- A layer of the core that carries the magnets of a ten-pole servo motor; 180 layers make 90 mm.
- Datum: the motor's axis.
- Shaft: seat of 32.04, onto which the finished core is pressed.
- Magnets: ten around, each 13.6 wide and 3.5 thick, flat beneath and round on top. Their tops must lie on a 55 circle. They are glued.
- Peak torque of 29.4 N m pulls each pole's magnets sideways with 107 N. Top speed is 5,000 rpm.
- The magnets must find their places without a fixture.
- Strip up to 100 mm wide; 1.8 million sheets a year.

The core carries the magnets' flux, so it is electrical steel. A solid turned core would need ten milled flats, while a progressive die cuts them with the outline at no extra step. Bonding varnish on the strip makes the sheets leave as a finished core.

A magnet 3.5 thick under a 55 circle has its flat 24 from the axis, so that is where each notch has its floor. The notch is 13.8 wide, which gives the magnet 0.2 of play for glue and tolerance.

The outside is 52. That leaves a ridge about 1.1 high between neighbouring notches, which places the magnets by hand and backs up the glue against the 107 N. The ridge stays well below the magnets' tops, so it carries little flux from one pole to the next.

The bore is 32, which makes a 0.04 press on the shaft. Between bore and notch floor 8 mm of steel remain for the flux.

The model, in OpenSCAD:

```openscad
// Rotor sheet.

$fn = 180;

SHEET_T = 0.5;
POLES = 10;
ROTOR_D = 55;
CORE_D = 52;
CORE_BORE = 32;
MAGNET_SEAT = 24;
MAGNET_W = 13.6;
MAGNET_PLAY = 0.2;

module magnet_notch() {
    width = MAGNET_W + MAGNET_PLAY;
    translate([MAGNET_SEAT, -width / 2])
        square([ROTOR_D, width]);
}

linear_extrude(height = SHEET_T)
    difference() {
        circle(d = CORE_D);
        for (i = [0 : POLES - 1])  // a notch locates each magnet
            rotate(i * 360 / POLES)
                magnet_notch();
        circle(d = CORE_BORE);
    }
```
